The on/off knob at the back of a school robot, moved by a child's fingertip with about 2 N. 20,000 a year.

Depths are inward from the robot's rearmost outline; heights from the middle of the switch lever.
- Lever: 2 mm wide, 1.5 mm high, its tip at depth 1.85. It moves 2 mm sideways.
- The circuit board's upper face is at height -2.2.
- Shell wall: inner face at depth 2.1. A shallow finger recess brings its outer face to depth 1.1.
- Notch in the wall: 8.6 mm wide at its sill (height -2.3), 9.6 mm at its open top (height 4.8), centred on the lever's travel.
- The lid's rim hangs behind the notch, from depth 2.4 inward, down to height 3.3.
- In a fall or a bump in reverse, the wall must land first, not the switch.
- The notch should look closed in both positions, and the knob must not pull out.

The knob must be easy to feel yet never be the first thing to hit the floor. I end it 0.4 mm inside the outline, which still puts it about 0.7 mm above the bottom of the finger recess. Three small ribs across the direction of travel give the fingertip its hold.

Behind the wall sits a flange 13 mm wide and 5 mm high. With the knob 1 mm off centre it still reaches 5.5 mm to the short side, past the notch's 4.8 mm, so it covers the width in both positions. Its upper edge is at height 3, 0.3 mm under the lid's rim, which closes the rest of the notch. It also stops the knob from being pulled out.

The lever enters a pocket 0.04 mm tight in width and in height, with a flared mouth. It sits 0.5 mm below the middle of the knob, which keeps the flange 0.2 mm clear of the board.

It is an ABS moulding in the shell's colour. The gate is on the end of the flange, which touches nothing.

CAD program (CadQuery, mm):

```python
"""Power slider.

Z points out of the shell from the back of the flange, at depth 3.6; Y points up from the knob's middle, 0.5 above the lever's.
SLIDE_AT and SLIDER_Y count from the robot's middle, BOARD_TOP and SLIDER_Z from the floor.
"""

import cadquery as cq

BODY = 120
DRAFT = 1
BOARD_TOP = 48
SLIDE_AT = (30.2, 51.9)  # power switch, 8.6 x 4.4, right angle
SLIDE_MID = 2.2
LEVER_W = 2
LEVER_H = 1.5
LEVER_REACH = 6.25
SLIDER_W = 6
SLIDER_H = 5
SLIDER_SUNK = 0.4  # inside the shell's outline, so that a fall or a bump lands on the wall and not on the switch
SLIDER_FLANGE = 13  # covers the notch from inside in both positions
SLIDER_T = 1.2
SLIDER_Y = 56.4  # back of the flange
SLIDER_GRIP = 0.04
SLIDER_Z = BOARD_TOP + 0.2 + SLIDER_H / 2
SLIDER_POCKET = SLIDE_AT[1] + LEVER_REACH - SLIDER_Y


def pads(w, h, r, pitch=1, count=1):
    """A row of rounded rectangles along X."""
    return cq.Sketch().rarray(pitch, 1, count, 1).rect(w, h).reset().vertices().fillet(r).reset()


face = BODY / 2 - SLIDER_SUNK - 0.4 - SLIDER_Y
lever = (0, BOARD_TOP + SLIDE_MID - SLIDER_Z, 0)

flange = cq.Workplane("XY").placeSketch(pads(SLIDER_FLANGE, SLIDER_H, 0.6)).extrude(SLIDER_T, taper=DRAFT)
knob = (
    cq.Workplane("XY", origin=(0, 0, SLIDER_T))
    .placeSketch(pads(SLIDER_W, SLIDER_H - 0.1, 0.8))
    .extrude(face - SLIDER_T, taper=DRAFT)
)
# ribs for the fingertip
ribs = (
    cq.Workplane("XY", origin=(0, 0, face))
    .placeSketch(pads(1, SLIDER_H - 1.4, 0.3, 1.8, 3))
    .extrude(0.4, taper=20)
)
pocket = cq.Workplane("XY", origin=lever).rect(LEVER_W - SLIDER_GRIP, LEVER_H - SLIDER_GRIP).extrude(SLIDER_POCKET)
lead_in = cq.Workplane("XY", origin=lever).rect(LEVER_W + 0.6, LEVER_H + 0.6).extrude(0.5, taper=45)

slider = flange.union(knob).faces(">Z").edges().fillet(0.4)
slider = slider.union(ribs).cut(pocket).cut(lead_in)

result = slider
```
